In a mobile robot's cabinet, a thin plate carries the lowest wafer carrier a short way above the deck. Two of these posts help to hold it up.

Requirements:
- Fill the 67 mm between the deck's top and the plate's underside, and keep the two parallel.
- Both plates have a countersunk 9 mm hole for an M8 screw on the post's axis. The screw reaches 15 mm past the deck's face and 14 mm past the plate's.
- Carry up to 90 N, the whole weight of a carrier that is set down over one post.
- Indoor cleanroom air; the post is hidden behind a wall.
- 200 pieces a year.

Ninety newtons is nothing for a metal post, so ease of making decides. I take a 40 mm square frame extrusion in 6063-T6 and saw it to 67 mm. Its wide, square ends keep the two plates parallel.

The section has 2.5 mm walls, and diagonal webs that tie a solid core to the corners. The core's 6.8 mm hole is already the tapping size for M8, so each end needs only a tap. The threads are 19 mm deep, which leaves 4 to 5 mm beyond the tips of the screws.

A turned spacer would carry the load as well, but it would have to be bored from end to end or drilled twice. The surface is anodised, so that the saw cuts and the hollow inside don't shed oxide.

The model, in FreeCAD:

```python
"""Plinth post."""

import FreeCAD as App
import Part
from FreeCAD import Vector

THIN_PLATE = 6
DECK_TOP = 247
PLINTH_TOP = 320
POST, POST_WALL, POST_CORE, POST_BORE = 40, 2.5, 7, 6.8


def outline(*corners):
    """Face from corners (x, y)."""
    points = [Vector(*c) for c in corners]
    return Part.Face(Part.makePolygon(points + points[:1]))


def tapped(thread, depth, origin, direction):
    return Part.makeCylinder(thread / 2, depth, origin, direction)


def post_section():
    """Outline and voids of the frame's extrusion."""
    half, inner, core, web = POST / 2, POST / 2 - POST_WALL, POST_CORE, 1.8

    def turned(points):
        turns = [App.Rotation(Vector(0, 0, 1), 90 * k) for k in range(4)]
        return [[turn.multVec(Vector(x, y, 0)) for x, y in points] for turn in turns]

    rim = [p for corner in turned([(half, half - 1), (half - 1, half)]) for p in corner]
    return rim, turned([(core, web - core), (inner, web - inner), (inner, inner - web), (core, core - web)])


def post(length):
    rim, voids = post_section()
    up = Vector(0, 0, length)
    bar = outline(*rim).extrude(up)
    for void in voids:
        bar = bar.cut(outline(*void).extrude(up))
    bar = bar.cut(Part.makeCylinder(POST_BORE / 2, length))
    bar = bar.cut(tapped(8, 19, Vector(0, 0, 0), Vector(0, 0, 1)))
    bar = bar.cut(tapped(8, 19, up, Vector(0, 0, -1)))
    return bar


def make_plinth_post():
    return post(PLINTH_TOP - THIN_PLATE - DECK_TOP)


result = make_plinth_post()
Part.show(result)
```
